This part steadies the top of an incubator's outer door and lets the assembler set the door flat by moving its pivot about 2 mm forward or back. It lies on the roof over M5 threads at (272, 30), (298, 30) and (298, 12), in mm from the cabinet's middle and back from its front frame, and holds a 14.9 mm pin that hangs down at (301, -40) into a bush 2 to 14 mm below the roof's top, where the door pulls with up to 74 N sideways but puts no weight on it. A cover, screwed down on it with an M4 screw at (285, -8), leaves room at roof level from x 259.5 to 313.5 and y -54.5 to 45.5, less the front corner cut off by a line from (259.5, -5.3) to (288.4, -54.5), with walls leaning in by 10°; 2,000 a year are needed, for a laboratory where surfaces are wiped with ethanol.

Setting the door means sliding this plate under its screws, which would scrape off paint. So it is bare 304, laser-cut from 4 mm plate and left flat.

Three slots, 9.5 x 5.5 mm, run front to back. An M5 screw can move 2.25 mm either way along them but only 0.25 mm across. Under loose screws the plate can still turn a little: two of the slots lie in line, 18 mm apart, and the pin is 52 mm ahead of the front one, so it can wander 0.25 + 0.5 x 52 / 18 = 1.7 mm sideways. The assembler must therefore keep the plate's long edge parallel to the cabinet's side while tightening the screws.

The pull acts in the bush, 10 mm below the middle of the plate. Beside the pin's 15 mm hole, 13.2 mm of width is left, and the stress there is 74 x 10 / (13.2 x 4² / 6) = 21 MPa. The 4 mm also gives the cover's M4 screw five turns of thread, so no nut is needed.

The outline is 50 x 94 mm and narrows towards the pin. It stays at least 0.8 mm inside the cover, whose walls lean in.

The model, in build123d:

```python
"""Upper hinge."""

from build123d import *

PLATE = 4
DOOR_PIVOT = (301, -40)
PIN_D = 14.9
HINGE_SCREWS = [(272, 30), (298, 30), (298, 12)]
COVER_SCREW = (285, -8)
CUT = Mode.SUBTRACT


def holes(points, d):
    with BuildSketch() as pattern:
        with Locations(*points):
            Circle(d / 2)
    return pattern.sketch


with BuildPart() as hinge:
    with BuildSketch() as outline:
        Polygon((262, 42), (262, -4), (291, -52), (312, -52), (312, 42), align=None)
        fillet(outline.vertices(), 6)
        add(holes([DOOR_PIVOT], PIN_D + 0.1), mode=CUT)
        with Locations(*HINGE_SCREWS):  # to set the door flat on the frame
            SlotOverall(9.5, 5.5, rotation=90, mode=CUT)
        add(holes([COVER_SCREW], 4), mode=CUT)
    extrude(amount=PLATE)

result = hinge.part
```
